The tendons of a prosthetic hand run round small pulleys on fixed pins.
- Pin: stainless, Ø2.4 journal, with 1.7 mm between its shoulder and its head.
- Tendon: braided polyethylene, Ø0.5. The centre of the cord must run 2.0 mm from the pin's axis, as the neighbouring parts are placed to that line.
- Fixed keepers stand round the rim, 2.7 mm from the axis, and must not be touched.
- Worst load: the cord turns through 180° with 107 N in each strand, so 214 N on the pin, at about 6 mm/s.
- Greased at assembly, in dry use. 400 a year are needed.

Space leaves no room for a ball bearing, so the pulley itself must be the bearing. On the journal, 214 N over 2.4 × 1.5 mm is 59 MPa. Plastic would creep at that, while phosphor bronze runs on greased stainless steel at these slow speeds. It is turned from bar with the bore left small, nickel-plated, and only then reamed to size: nickel would gall on the stainless pin, so the bore must be bare bronze.

The cord's line fixes the groove: its floor lies 1.75 mm from the axis. The groove is 0.7 mm wide, so the 0.5 mm cord lies in it without being pinched. The outside is 5 mm, which makes the flanges 0.75 mm high, more than the cord's thickness, and keeps 0.2 mm from the keepers, too little for a slack cord to slip through.

The bore is 2.47 mm for a free fit on the pin. The width of 1.5 mm leaves 0.2 mm of end play and 0.4 mm for each flange.

CAD program (CadQuery, mm):

```python
"""Guide pulley."""

import cadquery as cq

TENDON_D = 0.5
GUIDE_D, GUIDE_R, GUIDE_W, GUIDE_BORE, GUIDE_GROOVE = 5, 2, 1.5, 2.47, 0.7


def guide_profile():
    a, b, root = GUIDE_W / 2, GUIDE_GROOVE / 2, GUIDE_R - TENDON_D / 2
    return [(GUIDE_BORE / 2, -a), (GUIDE_D / 2, -a), (GUIDE_D / 2, -b), (root, -b), (root, b), (GUIDE_D / 2, b), (GUIDE_D / 2, a), (GUIDE_BORE / 2, a)]


profile = guide_profile()

result = (
    cq.Workplane("XZ")
    .polyline(profile)
    .close()
    .revolve(360, (0, 0, 0), (0, 1, 0))
)
```
